The main breaker's terminals are live at 380 V, and the user works its toggle by hand. We need a fixed cover that leaves only the toggle within reach. The hinged fascia beside it opens for fuse changes; this cover must stay shut then, and come off only with a tool.

Datum: centre of the breaker, on the front faces of the two rails that carry the cover.
- Rails: free edges at z = ±142, M5 threads at x = ±35, z = ±152.
- Breaker: its nose, 80 x 60 and centred, stands 7 in front of the datum face. Its body, 105 x 161, begins 1 behind it.
- Left: the fascia's edge at x = -56. Right: a fixed strip from x = 56.

Gaps may be 2 at most. The cover must be earthed. It is behind a sealed door and sees only hand loads. 300 sets a year, one each.

So that it stays shut while the fascia is open, this is a plate of its own, held by four M5 bolts that need a spanner. Their serrated heads cut through the coat and earth it.

It is 2 mm DC01, laser cut and powder coated. It stays flat: the rails hold it 1 mm clear of the breaker's body, and a fold toward the back would have no room there.

The plate is 109 wide and 336 high. It leaves 2 mm to the fascia and 1 mm to the strip on the right, both within the limit. Above and below it laps the rails by 168 - 142 = 26, enough for the 5.5 holes with 16 to the edge.

The window is 82 x 62, which is 1 mm of play round the nose. The nose comes through and stands 5 proud of the plate, so the toggle moves freely and no terminal lies open beside it.

With the fascia open, the plate guards the terminals from the front only. Their wells are open at the breaker's top and bottom, and the nearest bolts stand 54 - 35 = 19 in from the plate's left edge and 59 behind the rails, so a finger can reach round the edge and touch 380 V. So the breaker's designer is asked for an insulating shroud at each end, closed round the lugs and cables so that a 12 mm test finger can't reach them, and freed only by a tool. Each is 105 wide, 40 long and no further forward than the breaker's body. It ends 161 / 2 + 40 = 120.5 from the centre, 21.5 short of the rail, and the flat plate clears it by 1. The upper one is notched round the three voltage taps behind the lugs. These are live too, and within the same reach, so the wiring's designer is asked for fully insulated push-on terminals on them. The breaker and its wiring must get both before the set is made; the model still lacks them. Until shrouds and terminals are fitted, the fascia may be opened only with the engine stopped and locked off, and the load cable dead.

CAD program (build123d, mm):

```python
"""Breaker cover. The breaker's centre is at x = 300; y runs inward, and the plate's back, y = 2, lies on the rails."""

import math
from build123d import *

SHEET = 2
BOTH = (-1, 1)
CLEAR = {3: 3.4, 4: 4.5, 5: 5.5, 6: 6.6, 8: 9, 10: 11, 12: 13.5}  # ISO 273, medium
FASCIA_X = 355
FASCIA_SPLIT = 245
FASCIA_H = 336
COVER_SCREWS = [(x, s * 152) for x in (265, 335) for s in BOTH]
BREAKER_X = 300
BREAKER_NOSE = (80, 60)
WAY = {"X": (1, 0, 0), "Y": (0, 1, 0), "Z": (0, 0, 1)}


def outline(*corners):
    """A sketch through corners (u, v) or (u, v, radius)."""
    points, runs = [Vector(*c[:2]) for c in corners], []
    for k, (corner, point) in enumerate(zip(corners, points)):
        radius = corner[2] if len(corner) > 2 else 0
        if radius:
            back, on = (points[k - 1] - point).normalized(), (points[(k + 1) % len(points)] - point).normalized()
            half = math.acos(back.dot(on)) / 2
            reach, crown = radius / math.tan(half), radius / math.sin(half) - radius
            runs.append((point + back * reach, point + (back + on).normalized() * crown, point + on * reach))
        else:
            runs.append((point,))
    edges = []
    for run, following in zip(runs, runs[1:] + runs[:1]):
        if len(run) == 3:
            edges.append(Edge.make_three_point_arc(*run))
        if (following[0] - run[-1]).length > 1e-6:
            edges.append(Edge.make_line(run[-1], following[0]))
    return Face(Wire(edges))


def rect(u0, u1, v0, v1, radius=0):
    return outline((u0, v0, radius), (u1, v0, radius), (u1, v1, radius), (u0, v1, radius))


def oblong(size, at=(0, 0), radius=0, grow=0):
    u, v = size[0] / 2 + grow, size[1] / 2 + grow
    return rect(at[0] - u, at[0] + u, at[1] - v, at[1] + v, radius)


def disc(diameter, at=(0, 0)):
    return Face(Wire.make_circle(diameter / 2, Plane((*at, 0))))


def discs(diameter, points):
    return [disc(diameter, at) for at in points]


def pad(axis, start, end, *sketches, mode=Mode.ADD):
    """Extrudes along an axis; sketches are in (y, z), (x, z) or (x, y)."""
    low = min(start, end)
    plane = {"X": Plane.YZ.offset(low), "Y": Plane.XZ.offset(-low), "Z": Plane.XY.offset(low)}[axis]
    extrude([plane * s for s in sketches], amount=abs(end - start), dir=WAY[axis], mode=mode)


def cut(axis, start, end, *sketches):
    pad(axis, start, end, *sketches, mode=Mode.SUBTRACT)


def flat(axis, start, end, sketch, *holes):
    """A piece of one outline, with its holes."""
    with BuildPart() as part:
        pad(axis, start, end, sketch)
        if holes:
            cut(axis, start, end, *holes)
    return part.part


result = flat('Y', 0, SHEET, rect(FASCIA_SPLIT + 1, FASCIA_X, -FASCIA_H / 2, FASCIA_H / 2, 3), oblong(BREAKER_NOSE, (BREAKER_X, 0), 1, grow=1), *discs(CLEAR[5], COVER_SCREWS))
```
